- An upright wall on a robot's deck that carries the battery's socket and the operator's switches, and houses their wiring.
- Datum: the deck's top, the robot's middle, and a line across it with M6 screws from below at ±45 and ±90 mm.
- Ahead: a housing 14 mm from the line, 48 mm high and 186 mm wide. Behind: the battery, 23 mm from the line and 80 mm high.
- Battery socket: M16 × 1.5, 30 mm left, 47.5 mm up, facing rearward. Its wired back reaches 20 mm forward of the mounting face.
- Also M16 × 1.5: key switch, stop button, breather.
- Cables rise through the deck at ±68 mm, 2 mm ahead of the line.
- Front lid: M3 at ±92 mm, 30 and 110 mm up.
- End faces, 105 mm out: brackets on M4, left at 89 and 113 mm, right at 52, 70 and 88 mm up. A 2 mm aerial lead comes in through the left bracket and end face, 101 mm up.
- Lashing knob: M6, 96 mm right, 109 mm up.
- Load: an 8.6 kg battery pushed home. Outdoors, IP65. 60 a year.

The wall has to be thin where panel parts screw in and thick where brackets and feet do. Milling it from one 22 mm plate of 6061 gives both without joints that could leak; it is then anodised.

A pocket of 176 × 90 mm, 17 mm deep, opens to the front. It leaves a 5 mm rear wall with three turns of thread for each M16 part, and takes the socket's wired back with 2 mm to spare under the lid. Around it stay 17 mm at each end for the brackets' M4 threads and 25 mm at the foot for M6 threads 13 mm deep. Two 14 mm ducts lead up through the foot into the pocket. Lid, foot and left bracket each close an opening into it, so for IP65 they go on with a film of flange sealant.

The housing ahead hides the lid's lower screws. The lid therefore goes on before the wall is screwed to the deck, and the wall must come off again to reach the wiring.

Stop button and key switch sit 102 mm up, above the battery, where a hand reaches them. The breather sits low, facing the battery, where jets don't strike it directly.

The lashing knob's hole comes from behind and the lid's upper right one from the front, with their axes 4.1 mm apart. At depths of 15 and 9.5 mm they would pass each other with a wall of only 0.1 mm between them. The knob's hole is therefore 13 mm deep, tapped 11 for its 10 mm stud, and the lid's holes are 8 mm deep, tapped 6.5 for screws that reach 6 mm in. Of the plate's 22 mm, 1 mm then parts their ends. The knob's thread has only two turns of run-out, so it is finished with a bottoming tap.

CAD program (CadQuery, mm):

```python
"""Bulkhead. -y is forward and +x left; the brief's datum lies at x = 0, y = -89, z = 220."""

import cadquery as cq


def corners(dx, dy, x=0, y=0):
    return [(x + i * dx, y + j * dy) for i in (-1, 1) for j in (-1, 1)]


def below(z, points):
    return cq.Workplane("YX", origin=(0, 0, z)).pushPoints([(y, x) for x, y in points])


def ahead(x, points):
    return cq.Workplane("YZ", origin=(x, 0, 0)).pushPoints(points)


def behind(x, points):
    return cq.Workplane("ZY", origin=(x, 0, 0)).pushPoints([(z, y) for y, z in points])


def on_top(y, points):
    return cq.Workplane("ZX", origin=(0, y, 0)).pushPoints([(z, x) for x, z in points])


def beneath(y, points):
    return cq.Workplane("XZ", origin=(0, y, 0)).pushPoints(points)


PITCH = {2: 0.4, 2.5: 0.45, 3: 0.5, 4: 0.7, 5: 0.8, 6: 1, 8: 1.5, 10: 1.5, 16: 1.5}  # 8 is Tr 8 x 1.5
PANEL_THREAD = 16
HULL_TOP = 212
GASKET = 2
DECK_SHEET = 6
DECK_UNDER = HULL_TOP + GASKET
DECK = DECK_UNDER + DECK_SHEET
BATTERY_Z = 236
BATTERY_HIGH = 63
LASHING_KNOB = (-96, 329)
BULKHEAD_HALF, BULKHEAD_FRONT, BULKHEAD_REAR, BULKHEAD_TOP = 105, -100, -78, 346
BULKHEAD_Y = (BULKHEAD_FRONT + BULKHEAD_REAR) / 2
BULKHEAD_FEET = [(x, BULKHEAD_Y) for x in (-90, -45, 45, 90)]
BULKHEAD_DUCTS = [(x, BULKHEAD_Y - 2) for x in (68, -68)]
BULKHEAD_COVER_SCREWS = corners(92, 40, 0, 290)
BRACKET_SCREWS_Z = (272, 290, 308)
MAIN_SWITCH = (-30, 322)
BATTERY_PLUG = (30, BATTERY_Z + BATTERY_HIGH / 2)
STOP_BUTTON = (30, 322)  # above the battery, where a hand reaches it from either side and the bulkhead shields it
BREATHER = (MAIN_SWITCH[0], BATTERY_PLUG[1])  # in the battery's lee. The robot's telescopic arm shares the hull's air and pumps 0.66 l a stroke
ROD_SCREWS_Z = (309, 333)
ROD_DUCT_Z = 321


def block(x, y, z):
    return cq.Workplane(origin=(x[0], y[0], z[0])).box(x[1] - x[0], y[1] - y[0], z[1] - z[0], centered=False)


def drilled(body, places, diameter, depth):
    return body.cut(places.circle(diameter / 2).extrude(-depth))


def tapped(body, places, size, depth, through=False):
    body = drilled(body, places, size, depth)
    if not through:
        body = drilled(body, places, round(size - PITCH[size], 1), depth + 3 * PITCH[size])
    return body


def make_bulkhead():
    wall = (
        block((-BULKHEAD_HALF, BULKHEAD_HALF), (BULKHEAD_FRONT, BULKHEAD_REAR), (DECK, BULKHEAD_TOP))
        .edges("|Y and >Z")
        .fillet(4)
    )
    wall = wall.cut(block((-BULKHEAD_HALF, BULKHEAD_HALF), (BULKHEAD_FRONT, BULKHEAD_FRONT + 3), (BULKHEAD_TOP - 4, BULKHEAD_TOP)))  # step along the top
    wall = drilled(wall, on_top(BULKHEAD_REAR, [LASHING_KNOB]), 6, 11)  # M6, finished with a bottoming tap
    wall = drilled(wall, on_top(BULKHEAD_REAR, [LASHING_KNOB]), 5, 13)  # its core ends 1 mm short of the lid's upper right hole
    wiring_room = (
        cq.Workplane("XZ", origin=(0, BULKHEAD_FRONT, 290))
        .rect(176, 90)
        .extrude(-17)
        .edges("|Y")
        .fillet(8)
    )
    wall = wall.cut(wiring_room)
    wall = tapped(wall, beneath(BULKHEAD_FRONT, BULKHEAD_COVER_SCREWS), 3, 6.5)
    wall = tapped(wall, on_top(BULKHEAD_REAR, [MAIN_SWITCH, BATTERY_PLUG, STOP_BUTTON, BREATHER]), PANEL_THREAD, 5, through=True)
    wall = tapped(wall, below(DECK, BULKHEAD_FEET), 6, 13)
    wall = drilled(wall, below(DECK, BULKHEAD_DUCTS), 14, 28)
    wall = tapped(wall, ahead(BULKHEAD_HALF, [(BULKHEAD_Y, z) for z in ROD_SCREWS_Z]), 4, 10)
    wall = drilled(wall, ahead(BULKHEAD_HALF, [(BULKHEAD_Y, ROD_DUCT_Z)]), 4, 20)
    wall = tapped(wall, behind(-BULKHEAD_HALF, [(BULKHEAD_Y, z) for z in BRACKET_SCREWS_Z]), 4, 9)
    return wall


result = make_bulkhead()
```
